This part hangs an air filter regulator on a wall or machine frame. Positions are from the unit's vertical axis and from the flat shoulder the part rests on.

- A neck with an M42 × 1.5 thread rises 10 mm from the shoulder. A nut, 52 mm across and 5.7 mm high, clamps the part there and needs its full thread.
- The unit is 53 mm wide, and neighbours may sit directly beside it.
- The wall is 41 mm behind the axis. Two M6 screws, 38 mm apart, go into holes drilled on site.
- The unit must fit either way round, for flow from left or right.
- Load: about 0.65 kg with gauge and water, so 6.4 N at about 45 mm from the wall, and up to 1.5 N·m about the axis from the setting knob.
- Damp workshop, −5 to 60 °C.
- Make 100,000 a year.

A flat seat and a flat wall face at right angles suggest one bent strip. At 100,000 a year it is stamped in a progressive die from DC01 steel, which bends without cracking, and nickel plated against damp.

The 2.3 mm sheet leaves the nut its full thread on the 10 mm neck. The weight is no strain on it: at the slots, the weakest section of the upright, 6 × 6.4 × 45 / (34 × 2.3²) = 10 MPa. The rest is margin for knocks and for pipes that pull. Knob torque pulls on one screw with about 1,500 / 38 = 39 N.

The hole is 42.5 mm, round and plain, so the unit can be turned to face either way before the nut is tightened. The front edge follows a 26.5 mm radius, within the unit's own width.

The slots are 9.5 × 6.5 mm and lie level, which forgives holes drilled slightly off. They start 9 mm above the bend, so bending does not distort them.

The part in OpenSCAD (millimetres):

```openscad
// Bracket.

$fn = 96;

HALF = 26.5;
WALL_Y = 41;
BRACKET_T = 2.3;
BRACKET_BEND_R = 1.2;
BRACKET_HOLE = 42.5;
FOOT_H = 24.3;
FOOT_CHAMFER = 3;
SLOT = [9.5, 6.5];  // for M6
SLOT_X = 19;
SLOT_H = 16;
eps = 0.01;

function arc(center, r, from, to, steps = 24) =
    [for (i = [0 : steps])
        let (a = from + (to - from) * i / steps)
        center + r * [cos(a), sin(a)]];

// The bent sheet, seen from the side: y across, z up.
module profile() {
    bend = [WALL_Y - BRACKET_T - BRACKET_BEND_R, BRACKET_T + BRACKET_BEND_R];
    polygon(concat(
        [[-HALF, 0]],
        arc(bend, BRACKET_BEND_R + BRACKET_T, -90, 0),
        [[WALL_Y, FOOT_H], [WALL_Y - BRACKET_T, FOOT_H]],
        arc(bend, BRACKET_BEND_R, 0, -90),
        [[-HALF, BRACKET_T]]
    ));
}

// The outline from above, open past the wall.
module plan() {
    difference() {
        union() {
            circle(HALF);
            translate([-HALF, 0]) square([2 * HALF, WALL_Y + eps]);
        }
        circle(d = BRACKET_HOLE);
    }
}

module slot(size) {
    hull()
        for (side = [-1, 1])
            translate([side * (size[0] - size[1]) / 2, 0]) circle(d = size[1]);
}

// Cuts an XZ outline through the wall.
module through_wall() {
    translate([0, WALL_Y + eps, 0])
        rotate([90, 0, 0])
            linear_extrude(BRACKET_T + 2 * eps) children();
}

module bracket() {
    difference() {
        intersection() {
            rotate([90, 0, 90])
                linear_extrude(2 * (HALF + eps), center = true) profile();
            translate([0, 0, -eps])
                linear_extrude(FOOT_H + 2 * eps) plan();
        }
        through_wall()
            for (side = [0, 1])
                mirror([side, 0])
                    polygon([
                        [HALF - FOOT_CHAMFER - eps, FOOT_H + eps],
                        [HALF + eps, FOOT_H - FOOT_CHAMFER - eps],
                        [HALF + eps, FOOT_H + eps]
                    ]);
        through_wall()
            for (x = [SLOT_X, -SLOT_X])
                translate([x, SLOT_H]) slot(SLOT);
    }
}

bracket();
```
